- Cushions and covers the end of a drone's skid.
- The skid is an 18 mm round tube with an open end. From that end 76 mm is free before the next joint.
- That joint reaches 12.5 mm below the tube's axis and must not touch flat ground.
- Load: 258 N in a hard landing, about 65 N at rest.
- It must stay on when the drone is dragged sideways, yet be easy to replace.
- Sun, mud, water and crop chemicals.
- 8,000 a year.

A rubber cap that simply pushes on needs no fastener to lose. Its bore is 17.2 mm, so the 18 mm tube stretches it by nearly 5 %, and it grips over 60 mm. That still leaves 16 mm to the neighbouring joint.

An outside diameter of 28 mm puts the tube's axis 14 mm above the ground, so the joint clears it by 1.5 mm before the rubber is squeezed. What a hard landing leaves of that is to be tested. The wall is 5.4 mm thick, enough to take knocks and wear. A closed end 5 mm thick keeps mud out of the tube and stops its edge from cutting through. The nose is rounded to 5 mm so that it slides over stones.

EPDM stands sun, water and most water-based sprays. Oil and oily solvents in crop chemicals swell it, which loosens its grip: they are to be washed off, and a swollen foot replaced. The foot is pressed over a plain core pin, with no undercut.

CAD program (FreeCAD, mm):

```python
"""Skid foot."""

import FreeCAD as App
import Part
from FreeCAD import Vector

LEG_D = 18
FOOT_D = 28
FOOT_L = 60
FOOT_END = 5

foot = Part.makeCylinder(FOOT_D / 2, FOOT_L + FOOT_END, Vector(0, 0, -FOOT_L))
top_edges = [e for e in foot.Edges if abs(e.CenterOfMass.z - FOOT_END) < 1e-3]
foot = foot.makeFillet(5, top_edges)
foot = foot.cut(Part.makeCylinder((LEG_D - 0.8) / 2, FOOT_L, Vector(0, 0, -FOOT_L)))

result = foot
Part.show(result)
```
